All power and data of an underwater vehicle meet in this dry box, at 3.0 MPa outside. Datum: middle of its underside; y is plus aft.

It stands on a deck with four M6 screws from below at x = ±75, y = ±70. The deck is open within x = ±62, y = ±100, where sixteen M16x1.5 connectors point down. Their plugs are 22 mm across and are pulled by hand. One M24x1.5 connector with a 16 mm thread enters from starboard at y = -80, height 44.

Inside is a board of 120 x 192 mm on five M3 spacers, at (±30, ±69) and the middle. A flat lid, 20 mm thick, carries a 13 mm deep converter that sheds heat to the sea. Two M4 earth screws are needed. Outside, a zinc anode with a 6 mm long M5 stud must touch the box's metal.

Foam, brackets and a cable overhead leave x = ±90, y = -150 to 126, and 98 mm of height with lid and screw heads. In that room an 8 mm cable rises through the deck at x = 64, y = -138. Keep it light. 40 a year.

At 40 a year a block of 6061-T6, milled and hard anodised, beats a casting that needs a pattern and may leak.

The box is 170 x 240 x 70 mm. Its 20 mm walls leave a room of 130 x 200 mm for the board, and they carry the lid's ten M5 screws outside a 3 mm O-ring. The groove is 2.3 mm deep, which squeezes the ring by 23%.

The sixteen ports stand in rows 46 mm apart, so 24 mm is free between plugs for fingers.

Three walls have recesses 10 mm deep between the screw holes, which save about 0.35 kg. The starboard one stops short of the tether connector. The front wall stays whole for the anode, whose thread is masked from the anodising.

The 14 mm floor is the weak spot. As a simply supported plate it sees about 0.5 x 3.0 x 130² / 14² = 130 MPa, and about 200 MPa between the ports. The metal yields at 276 MPa, so the first box gets a pressure test.

The part in CadQuery (millimetres):

```python
"""Junction box."""

from math import atan2, degrees, dist, radians, tan
import cadquery as cq

UP = (0, 0, 1)
DOWN = (0, 0, -1)
PORT = (1, 0, 0)
AFT = (0, 1, 0)
PITCH = {3: 0.5, 4: 0.7, 5: 0.8, 6: 1, 8: 1.25, 12: 1.5, 16: 1.5, 24: 1.5}  # fine from M12, for connectors
POINT = 118  # drill point angle


def tapped(at, along, m, thread):
    return at, along, m, thread + 2.5 * PITCH[m], thread


def grid(xs, ys):
    return [(x, y) for y in ys for x in xs]


SOCKET_M = 16
TETHER_M = 24
BOX_HALF_X = 85
BOX_HALF_Y = 120
BOX_H = 70
BOX_WALL = 20
BOX_FLOOR = 14
BOX_PORTS = grid((-45, -15, 15, 45), (-69, -23, 23, 69))  # a finger fits before and behind each plug
RECESS_Z, RECESS_DEPTH, RECESS_R, RECESS_IN = (23, 51), 10, 25, 38  # in its walls, between the screws from below and above; how far their floors end from corners and tether port
BOX_FEET = grid((-75, 75), (-70, 70))
LID_SCREWS = grid((-78, 78), (-100, -35, 35, 100)) + grid((0,), (-113, 113))
LID_GROOVE_W = 3.9
LID_GROOVE_DEPTH = 2.3
LID_GROOVE_OUT = 5
TETHER_PORT_Y, TETHER_PORT_Z = -80, 44
EARTH_STUDS = grid((-30, 30), (-88,))
MAIN_BOARD_POSTS = grid((-30, 30), (-69, 69)) + grid((0,), (0,))


def slab(half_x, half_y, r, start, end):
    """Extrudes a rounded outline from one height to another."""
    return (
        cq.Workplane("XY", origin=(0, 0, start))
        .rect(2 * half_x, 2 * half_y)
        .extrude(end - start)
        .edges("|Z")
        .fillet(r)
    )


def drill(body, bores):
    """Cuts drilled and tapped holes."""
    cutters = []
    for at, along, d, depth, thread in bores:
        r = d / 2
        core = r - PITCH[d] / 2
        profile = [(0, 0), (r, 0), (r, thread), (core, thread), (core, depth), (0, depth + core / tan(radians(POINT / 2)))]
        cutter = cq.Workplane("XZ").polyline(profile).close().revolve(360, (0, 0), (0, 1))
        cutters.append(cutter.val().moved(cq.Plane(origin=at, normal=along).location))
    return body.cut(cq.Compound.makeCompound(cutters))


def box_room(start, end, out=0):
    return slab(BOX_HALF_X - BOX_WALL + out, BOX_HALF_Y - BOX_WALL + out, 12 + out, start, end)


RECESS_X, RECESS_Y = (half + RECESS_R - RECESS_DEPTH for half in (BOX_HALF_X, BOX_HALF_Y))
BOX_RECESSES = [  # the centres of their round ends: starboard, aft, port
    ((-RECESS_X, TETHER_PORT_Y + RECESS_IN), (-RECESS_X, BOX_HALF_Y - RECESS_IN)),
    ((RECESS_IN - BOX_HALF_X, RECESS_Y), (BOX_HALF_X - RECESS_IN, RECESS_Y)),
    ((RECESS_X, BOX_HALF_Y - RECESS_IN), (RECESS_X, RECESS_IN - BOX_HALF_Y)),
]
PORT_HOLES = [tapped((x, y, 0), UP, SOCKET_M, BOX_FLOOR + 3) for x, y in BOX_PORTS]
TETHER_PORT = tapped((-BOX_HALF_X, TETHER_PORT_Y, TETHER_PORT_Z), PORT, TETHER_M, BOX_WALL + 4)
BOX_ANODE_HOLE = tapped((0, -BOX_HALF_Y, BOX_H / 2), AFT, 5, 7.5)
POST_HOLES = [tapped((x, y, BOX_FLOOR), DOWN, 3, 7) for x, y in MAIN_BOARD_POSTS]
EARTH_HOLES = [tapped((x, y, BOX_FLOOR), DOWN, 4, 7) for x, y in EARTH_STUDS]  # each on a pad that is masked from the anodising
BOX_HOLES = PORT_HOLES + POST_HOLES + EARTH_HOLES + [TETHER_PORT, BOX_ANODE_HOLE] + [tapped((x, y, 0), UP, 6, 16) for x, y in BOX_FEET] + [tapped((x, y, BOX_H), DOWN, 5, 13) for x, y in LID_SCREWS]

groove = box_room(BOX_H - LID_GROOVE_DEPTH, BOX_H, LID_GROOVE_OUT + LID_GROOVE_W / 2).cut(
    box_room(BOX_H - LID_GROOVE_DEPTH, BOX_H, LID_GROOVE_OUT - LID_GROOVE_W / 2)
)
box = slab(BOX_HALF_X, BOX_HALF_Y, 12, 0, BOX_H).cut(groove).cut(box_room(BOX_FLOOR, BOX_H))
for (x0, y0), (x1, y1) in BOX_RECESSES:
    recess = (
        cq.Workplane("XY", origin=((x0 + x1) / 2, (y0 + y1) / 2, RECESS_Z[0]))
        .slot2D(dist((x0, y0), (x1, y1)) + 2 * RECESS_R, 2 * RECESS_R, degrees(atan2(y1 - y0, x1 - x0)))
        .extrude(RECESS_Z[1] - RECESS_Z[0])
    )
    box = box.cut(recess)

result = drill(box, BOX_HOLES)
```
